On top of a home robot a lidar spins and looks out all round in infrared. It needs a closed window that hides it. Heights are from the top disc's surface. The rotor is 38 mm in diameter, reaches up to 21 and has its eyes at 11; it comes through a 44 mm hole. Four 2.9 mm screws with 5.5 mm heads, at 28 mm radius, pass through the window into the robot's frame and also hold the disc. When the robot is lifted by the disc, each takes 38 N. A cap snaps on from above: its skirt ends at 19, its bore is 72.1 mm, and a groove 73.2 mm wide runs from 21.55 to 23.5, where the cap's shoulder rests on the window. The disc has a moulding stub up to 0.9 mm high at 28 mm radius, midway between two screws. Opposite it, at the same radius, the disc has a pocket 7 mm wide and 0.9 mm deep for the stub of the window's own gate. 30,000 a year.

The window must look black and still pass infrared, which a tinted polycarbonate does. PC is also tough enough to sit under screw heads and to carry a snap.

It is a cup without a bottom. The wall is about 2 mm thick and 36 mm in outer radius, plain and even at the height of the lidar's eyes, so that the beam meets the same thickness all round. It leans by about 1°, just enough to leave the mould.

A flange 2.2 mm thick runs in to 22 mm radius and lies under the four screw heads, so the screws that hold the disc hold the window too. The heads stay well below the beam.

Near the top a bead stands 0.5 mm proud and snaps into the cap's groove. Under the flange a pocket 0.9 mm deep clears the disc's stub. The window's own gate is on the flange's underside, over the disc's pocket and away from the optical wall.

The part in CadQuery (millimetres):

```python
"""Turret window. Black polycarbonate that passes infrared. z counts from the floor; the top disc's surface is at 499."""

import math
import cadquery as cq

SMALL_CORNER = 1.2
SMALL, MEDIUM, LARGE = 2.2, 2.9, 3.5  # thread-forming screws
CLEAR = {SMALL: 2.6, MEDIUM: 3.4, LARGE: 4}
DISC_TOP = 499
TURRET_R = 36
CAP_Z = 518
GATE_ROOM, GATE_POCKET = 0.9, 7  # depth and width of the room for a gate's vestige
HEAD_SCREW_R = 28


def polar(r, angle):
    return r * math.sin(math.radians(angle)), -r * math.cos(math.radians(angle))


def slope(length, angle):
    return abs(length) * math.tan(math.radians(angle))


HEAD_SCREWS = [polar(HEAD_SCREW_R, a) for a in range(0, 360, 90)]
DISC_GATE = polar(HEAD_SCREW_R, 45)

top = CAP_Z + 4.5
window = (
    cq.Workplane("XZ")
    .polyline([
        (22, DISC_TOP),
        (TURRET_R - 0.3, DISC_TOP),
        (TURRET_R, CAP_Z + 2.6),
        (TURRET_R + 0.5, CAP_Z + 2.6),
        (TURRET_R + 0.5, CAP_Z + 3),
        (TURRET_R - 0.3, top),
        (TURRET_R - 1.9, top),
        (TURRET_R - 2.3, DISC_TOP + 2.2),
        (22, DISC_TOP + 2.2),
    ])
    .close()
    .revolve(360, (0, 0), (0, 1))
    .edges("%CIRCLE")
    .edges(cq.selectors.RadiusNthSelector(1))  # foot of the wall, inside
    .fillet(SMALL_CORNER)
)

# over the disc's gate
gate_pocket = cq.Solid.makeCone(
    GATE_POCKET / 2 + slope(GATE_ROOM, 15),
    GATE_POCKET / 2,
    GATE_ROOM,
    pnt=cq.Vector(*DISC_GATE, DISC_TOP),
)
screw_holes = (
    cq.Workplane("XY", origin=(0, 0, DISC_TOP))
    .pushPoints(HEAD_SCREWS)
    .circle(CLEAR[MEDIUM] / 2)
    .extrude(3)
)

result = window.cut(gate_pocket).cut(screw_holes)
```
